- Job: holds a PCI Express network card in a server chassis, frames its ports and lets the cooling air out.
- Datum: x from the board's front edge, y from the contact fingers' tips, z from the component face. The board is 1.57 mm thick.
- Chassis: standard full-height bracket. Outer face at x = -1.9; flange underside at y = 104.86; tongue tip 120.02 below that; 18.42 wide from z = -2.84.
- Module cage: 38.1 wide, centred on y = 71.65, z = 0.35 to 9.65. Its contact springs rise about 0.65 and must press on the opening's edge.
- Two RJ45 openings: 11.9 wide, z = 0 to 9.5, centred on y = 24.15 and 41.15. A conductive foam gasket, 34 wide and centred between them, is glued to the bracket's inner face on three sides of each, open toward the board, and presses on the jack's shield.
- Three light tips, 2 mm across: y = 96.1; z = 3.2, 6.7 and 10.2.
- Lower board screw: 4-40, at (7.5, 8.8), driven from the component face.
- Upper screw: its thread is in a 0.86 mm lug on the board's back, with 1.6 mm locating pegs at (2.7, 93.9) and (6.9, 98.1).
- Nothing more than 2.67 behind the board.
- 50,000 a year.

The standard fixes the outline and the 0.86 mm sheet, so the free choices are the openings and the tabs. It is DC01 steel, made in a progressive die and nickel plated so that the contact springs meet a conducting edge.

The cage's window leaves 0.42 mm all round, which squeezes springs that rise 0.65. The jack's windows leave 0.35 mm. The remaining face is pierced with hexagons 3 mm across flats, with webs of about 1 mm.

Two tabs, 7.95 mm wide, bend in behind the board. The sheet alone is thin for a thread, so the lower tab has an extruded collar that gives 0.86 + 0.85 = 1.71 mm to tap. It ends 1.71 mm behind the board, inside the limit. The upper tab lies one sheet thickness lower, which leaves room for the lug, and has two 1.7 mm holes for its pegs. Reliefs 1 mm wider than the tab on each side keep the bends from tearing the face.

The part in CadQuery (millimetres):

```python
"""Bracket."""

import cadquery as cq
import math

BOARD_T = 1.57
BRACKET_HOLES = [(7.5, 8.8), (4.8, 106.5)]
BRACKET_T, BRACKET_R, BRACKET_X = 0.86, 0.5, -1.9
BRACKET_TOP, BRACKET_L, BRACKET_W, BRACKET_Z = 104.86, 120.02, 18.42, -2.84
FLANGE_L, FLANGE_Z0, FLANGE_Z1 = 11.43, -6.01, 13.04
TAB_W, RELIEF, COLLAR_H = 7.95, 1, 0.85
TABS = [(BRACKET_HOLES[0][1], BOARD_T, 11.5), (96, BOARD_T + BRACKET_T, 8.8)]  # y, depth and reach behind the board
DOWELS = [(BRACKET_HOLES[1][0] + i * 2.1, TABS[1][0] + i * 2.1) for i in (-1, 1)]
DOWEL_D = 1.6
SCREW_D = 2.845
VENT_AF, VENT_PITCH, VENT_ROW, VENT_Y, VENT_ROWS, VENT_WEB = 3, 4, 3.5, -5, 31, 0.9
CAGE_Y = 71.65
CAGE_T = 0.25
DIVIDER_T = 0.3
BAY_W = 18.65
BAY_H = 8.8
FLOOR_Z = 0.6
CAGE_W, CAGE_H = 2 * (BAY_W + CAGE_T) + DIVIDER_T, FLOOR_Z + BAY_H + CAGE_T
BEZEL_GAP = 0.42
PIPE_Y = 96.1
PIPE_W = 2.4
GUIDES = [(12.3, 3.2, 2), (18.2, 6.7, 4.5), (24.1, 10.2, 7)]
JACK_Y = 32.65
JACK_W = 34
PORTS, PORT_W, PORT_H, PORT_Z = [-8.5, 8.5], 11.9, 6.8, 2.7
PORT_PLAY = 0.35


def rounded(corners):
    """A face from corners (x, y) or (x, y, radius)."""
    outline = cq.Wire.makePolygon([cq.Vector(*c[:2]) for c in corners], close=True)
    face = cq.Face.makeFromWires(outline)
    for cx, cy, radius in [c for c in corners if c[2:]]:
        corner = [v for v in face.Vertices() if (v.Center() - cq.Vector(cx, cy)).Length < 1e-5]
        face = face.fillet2D(radius, corner)
    return cq.Sketch().face(face.outerWire())


def block(y, z, w, h):
    """A rectangular cutter through the bracket's face."""
    return cq.Workplane("YZ").center(y, z).rect(w, h).extrude(2 * BRACKET_X)


def bracket_openings():
    """Port windows, light holes and honeycomb, in the card's y and z."""
    middle, cage_z = BRACKET_Z + BRACKET_W / 2, (FLOOR_Z - CAGE_T + CAGE_H) / 2
    windows = [(CAGE_Y, cage_z, CAGE_W + 2 * BEZEL_GAP, BAY_H + 2 * CAGE_T + 2 * BEZEL_GAP)]
    windows += [(JACK_Y + port, (PORT_Z + PORT_H) / 2, PORT_W + 2 * PORT_PLAY, PORT_Z + PORT_H + 2 * PORT_PLAY) for port in PORTS]
    lands = [(y, z, w + 2 * VENT_WEB, h + 2 * VENT_WEB) for y, z, w, h in windows]
    lands += [(JACK_Y, 4, JACK_W, 13), (CAGE_Y, 0, CAGE_W + 3, 6), (PIPE_Y - 0.5, 5, PIPE_W + 3, 14.6)]
    lands += [(y, BRACKET_Z, TAB_W + 4, 6.4) for y, _, _ in TABS]
    cells = [(VENT_Y + row * VENT_ROW, middle + VENT_PITCH * i / 2) for row in range(VENT_ROWS) for i in range(-4, 5)
             if (i + row) % 2 == 0 and (abs(i) < 4 or 0 < row < VENT_ROWS - 1)]
    vents = (
        cq.Workplane("YZ")
        .pushPoints(cells)
        .polygon(6, VENT_AF / math.cos(math.pi / 6))
        .extrude(2 * BRACKET_X)
        .intersect(block(BRACKET_TOP / 2, middle, 2 * BRACKET_L, BRACKET_W - 2.4))
    )
    for land in lands:
        vents = vents.cut(block(*land))

    def is_open(cell):
        """Whether a trimmed cell is large and simple enough to keep."""
        box = cell.BoundingBox()
        area = cell.Volume() / abs(2 * BRACKET_X)
        return area > 2.5 and len(cell.Faces()) - 2 < 8 and min(box.ylen, box.zlen) > 1.2

    openings = vents.solids().filter(is_open)
    for window in windows:
        openings = openings.add(block(*window).edges("|X").fillet(0.4))
    lights = (
        cq.Workplane("YZ")
        .pushPoints([(PIPE_Y, z) for _, z, _ in GUIDES])
        .circle(PIPE_W / 2 + 0.1)
        .extrude(2 * BRACKET_X)
    )
    return openings.add(lights.solids())


t, z0, z1 = BRACKET_T, BRACKET_Z, BRACKET_Z + BRACKET_W
x, top, tip, end = BRACKET_X + t / 2, BRACKET_TOP + t, BRACKET_TOP - BRACKET_L, BRACKET_X - FLANGE_L
neck, step, kink = BRACKET_TOP - 112.75, 4.11, 5.07

# the bent strip: flange, face and leaning tongue
lean = math.atan(math.sin(math.radians(5)))
tip_x = x - kink * math.sin(math.radians(5))
dx, dy = t / 2 * math.cos(lean), t / 2 * math.sin(lean)
miter = t / 2 * math.tan(lean / 2)
strip = rounded([
    (end, top), (BRACKET_X + t, top, BRACKET_R + t), (BRACKET_X + t, tip + kink - miter, BRACKET_R + t),
    (tip_x + dx, tip - dy), (tip_x - dx, tip + dy),
    (BRACKET_X, tip + kink + miter, BRACKET_R), (BRACKET_X, BRACKET_TOP, BRACKET_R), (end, BRACKET_TOP),
])
bracket = cq.Workplane("XY", origin=(0, 0, FLANGE_Z0)).placeSketch(strip).extrude(z1 - FLANGE_Z0)

# face and tongue
outline = rounded([(tip, z0 + step, 1.9), (neck, z0 + step, 0.5), (neck + step, z0, 0.5), (top - 4.56, z0, 0.5), (top - 2.92, FLANGE_Z0, 0.5),
                   (top, FLANGE_Z0), (top, FLANGE_Z1), (top - 3.94, FLANGE_Z1, 0.5), (top - 6.48, z1, 0.5),
                   (neck + step, z1, 0.5), (neck, z1 - step, 0.5), (tip, z1 - step, 1.9)])
bracket = bracket.intersect(cq.Workplane("YZ", origin=(end, 0, 0)).placeSketch(outline).extrude(-2 * end))

# the chassis screw's slot, and the notch
slot = (
    cq.Workplane("XZ", origin=(0, top, 0))
    .center(BRACKET_X - 5.08, z0 - 3)
    .slot2D(6 + 4.42, 4.42, 90)
    .extrude(3)
)
notch = rounded([(end, 5.4), (end + 1.3, 4.66), (end + 3.81, 4.66, 0.5), (end + 3.81, 1.61, 0.5), (end + 1.3, 1.61), (end, 0.87)])
bracket = bracket.cut(slot).cut(cq.Workplane("XZ", origin=(0, top, 0)).placeSketch(notch).extrude(3))

bracket = bracket.cut(bracket_openings())
for y, depth, _ in TABS:  # bend reliefs
    bracket = bracket.cut(block(y, z0, TAB_W + 2, 2 * (RELIEF - depth - z0)).edges("|X").fillet(0.45))

for y, depth, reach in TABS:
    section = rounded([
        (BRACKET_X, RELIEF - depth), (BRACKET_X, -depth - t, BRACKET_R + t), (reach, -depth - t),
        (reach, -depth), (BRACKET_X + t, -depth, BRACKET_R), (BRACKET_X + t, RELIEF - depth),
    ])
    tab = (
        cq.Workplane("XZ", origin=(0, y + TAB_W / 2, 0))
        .placeSketch(section)
        .extrude(TAB_W)
        .edges("|Z and >X")
        .fillet(1.27)
    )
    bracket = bracket.union(tab)

# an extruded, tapped collar under the lower tab
collar = cq.Workplane("XY", origin=(*BRACKET_HOLES[0], -BOARD_T - BRACKET_T - COLLAR_H))
bracket = bracket.union(collar.circle((SCREW_D + BRACKET_T) / 2).extrude(COLLAR_H))
bracket = bracket.cut(collar.circle(SCREW_D / 2).extrude(COLLAR_H + BRACKET_T))

dowel_holes = (
    cq.Workplane("XY", origin=(0, 0, -TABS[1][1]))
    .pushPoints(DOWELS)
    .circle(DOWEL_D / 2 + 0.05)
    .extrude(-BRACKET_T)
)
bracket = bracket.cut(dowel_holes)

result = bracket
```
